- 400 a year.
- A carrying handle on the side of a small survey boat, used with wet or gloved hands.
- It sits on a thin plastic wall that leans 8 degrees from upright, and runs level along it.
- Fixing points, from the handle's middle: M4 threads at 67 and 75 mm to each side, all on one level line. The screws have button heads 7.6 mm across.
- Load: 190 N upward, along the wall, at the middle of the grip.
- Salt spray, and knocks against quays and van shelves. It should stand out no more than 35 mm.

The load runs along the wall, so a flat strip standing edge-on to it is stiff where it counts. I cut 3 mm stainless 316 by laser, bend it and tumble the edges.

The strip is 13 wide. Its legs rise at 80 degrees to a straight grip, with the strip's middle 30 mm off the wall. Over 110 mm between the legs, 190 N gives at most 190 × 110 / 4 / 84.5 = 62 MPa in the grip. If the feet hold the ends rigid, the legs twist instead, with a shear stress of at most about 80 MPa. Both are safe for 316.

The pull also tips each foot: 95 N × 30 mm, resisted over half the foot's width. I widen the feet to 16 mm, which keeps this to 95 × 30 / 8 = 356 N per foot, light for two M4 screws. Each foot is 20 long, so both screw heads lie on the flat, clear of the bend.

A bare strip doesn't suit the hand. The lift bears on its 3 mm edge: 190 N over a hand 90 mm wide is 0.7 MPa, which cuts into the fingers. So I glue a round-edged plastic body round the grip, 10 thick, 20 wide and 90 long, which brings the pressure down to 190 / (90 × 10) = 0.2 MPa.

The grip is straight because an arch 28 mm high, with 25 mm for fingers at the middle, leaves only 15 mm at 45 mm to each side, where a gloved finger needs about 25. The straight grip leaves 25 mm under the whole hand, and with its body stands out 35 mm, the most allowed.

The body is a piece of its own. I ask its designer for two like halves a handle, 800 a year, milled from ASA, which bears sun and salt. Each is 90 × 20 × 5, with its long outer edges rounded to 4 mm and its ends to 1.5, and has a groove 13.4 wide and 1.7 deep from end to end for the strip. Methacrylate adhesive joins them and fills the 0.2 mm gap round the strip, so that no salt water lies against the steel there and pits it.

The model below is the steel strip alone. Without the body on it, the handle isn't fit for use.

The part in build123d (millimetres):

```python
"""Handle: the steel strip, without the plastic body that is glued round its grip. The origin is its middle, on the wall's face; x runs level along the wall, y up it and z out from it."""

from math import radians, sin
from build123d import *

HANDLE_T = 3
HANDLE_W = 13
FOOT_W = 16
HANDLE_L, FOOT_L, HANDLE_BEND_R, LEG_ANGLE = 160, 20, 3, 80
GRIP_Z = 30  # the strip's middle, off the wall: leaves 25 for gloved fingers under a plastic body 10 thick
FOOT_HOLE_PITCH, FOOT_CENTRE = 8, 71
CLEARANCE = {3: 3.4, 4: 4.5, 6: 6.6}
DOWN = (Align.CENTER, Align.CENTER, Align.MAX)


def drill(d, depth):
    """A hole down from each current location."""
    Cylinder(d / 2, depth, align=DOWN, mode=Mode.SUBTRACT)


FOOT_HOLES = [(end * FOOT_CENTRE + k * FOOT_HOLE_PITCH / 2, 0) for end in (-1, 1) for k in (-1, 1)]


def handle_path():
    """The middle of the strip from one end to the handle's middle: foot, bend, leg, bend and half the grip."""
    r = HANDLE_BEND_R + HANDLE_T / 2
    with BuildLine():
        foot = Line((-HANDLE_L / 2, HANDLE_T / 2), (-HANDLE_L / 2 + FOOT_L, HANDLE_T / 2))
        heel = JernArc(foot @ 1, foot % 1, r, LEG_ANGLE)
        rise = GRIP_Z + HANDLE_T / 2 - 2 * (heel @ 1).Y  # what the two bends leave to the leg
        leg = PolarLine(heel @ 1, rise / sin(radians(LEG_ANGLE)), LEG_ANGLE)
        knee = JernArc(leg @ 1, leg % 1, r, -LEG_ANGLE)
        grip = Line(knee @ 1, (0, GRIP_Z))
    return [foot, heel, leg, knee, grip]


path = handle_path()
with BuildPart() as handle:
    for run, width in ((path, HANDLE_W), ([*path[:2], path[2].trim(0, 0.5)], FOOT_W)):
        with BuildSketch(Plane.XZ):
            with BuildLine():
                for side in (-1, 1):
                    for edge in run:
                        points = [edge @ t + (edge % t).rotate(Axis.Z, 90) * side * HANDLE_T / 2 for t in (0, 0.5, 1)]
                        ThreePointArc(points) if edge.geom_type == GeomType.CIRCLE else Line(points[::2])
                for edge, t in ((run[0], 0), (run[-1], 1)):
                    Line([edge @ t + (edge % t).rotate(Axis.Z, 90) * side * HANDLE_T / 2 for side in (-1, 1)])
            make_face()
        extrude(amount=width / 2, both=True)
    mirror(about=Plane.YZ)
    with Locations(*[(x, y, HANDLE_T) for x, y in FOOT_HOLES]):
        drill(CLEARANCE[4], HANDLE_T)

result = handle.part
```
